To space dowel holes, a sprung pin on a machine's slide drops into a row of holes in a tube. A cable pulls it out again.

All distances run from the housing face next to the tube, positive into the housing:

- Tube: 25 mm thick, 2 mm wall, 6 mm holes, axis at -21 mm.
- Housing bore: 8 mm from 0 to 10, then 10.3 mm.
- A plug closes the bore at 36 mm. It holds the cable's sheath and the far end of the spring.
- Spring: 6 mm inside, 8 mm outside, 22 mm long when the pin is in. It presses with about 20 N.
- Cable core: 1.5 mm, pulls the pin back 6 mm; the tube must then pass freely.
- The pin must find its hole when slightly off centre.
- Side load at the tube's wall: up to 390 N.
- Wood dust; 300 a year.

Everything sits on one axis, so the pin is a plain turned part in C45, blackened, 42.5 mm long.

The tip is 5.9 mm thick for the 6 mm holes and tapers to 4.4 mm over its last 1.5 mm, to find them. It enters the tube by 4 mm, so its full diameter passes right through the 2 mm wall. Pulled back 6 mm, it clears the tube by 2 mm.

The body is 7.96 mm, guided in the 8 mm bore. A 10 mm collar rests on the step at 10 mm, which sets how far the pin goes in, and the spring presses on its other side. The 5.5 mm tail guides the spring and meets the plug after 6 mm, so the cable cannot overpull. A 2 mm hole, 8 mm deep, takes the cable's core, which is soldered in.

At the mouth of the bore, bending is 390 × 9.5 / 49.5 mm³ = 75 MPa, so C45 needs no hardening.

The part in CadQuery (millimetres):

```python
"""Index pin. The cable's core is soldered into its tail"""

import cadquery as cq

TUBE_D = 25
BLOCK_Y = 21
PIN_TRAVEL = 6
PIN_SPRING = (14, 36)

tip, seat = TUBE_D / 2 - BLOCK_Y - 4, PIN_SPRING[0]
tail = PIN_SPRING[1] - PIN_TRAVEL
pin = (
    cq.Workplane("XZ")
    .polyline([
        (0, tip), (2.2, tip), (2.95, tip + 1.5), (2.95, tip + 5), (3.98, tip + 5), (3.98, 10),
        (5, 10), (5, seat), (2.75, seat), (2.75, tail), (0, tail),
    ])
    .close()
    .revolve(360, (0, 0), (0, 1))
    .faces(">Z")
    .workplane()
    .hole(2, 8)
)

result = pin
```
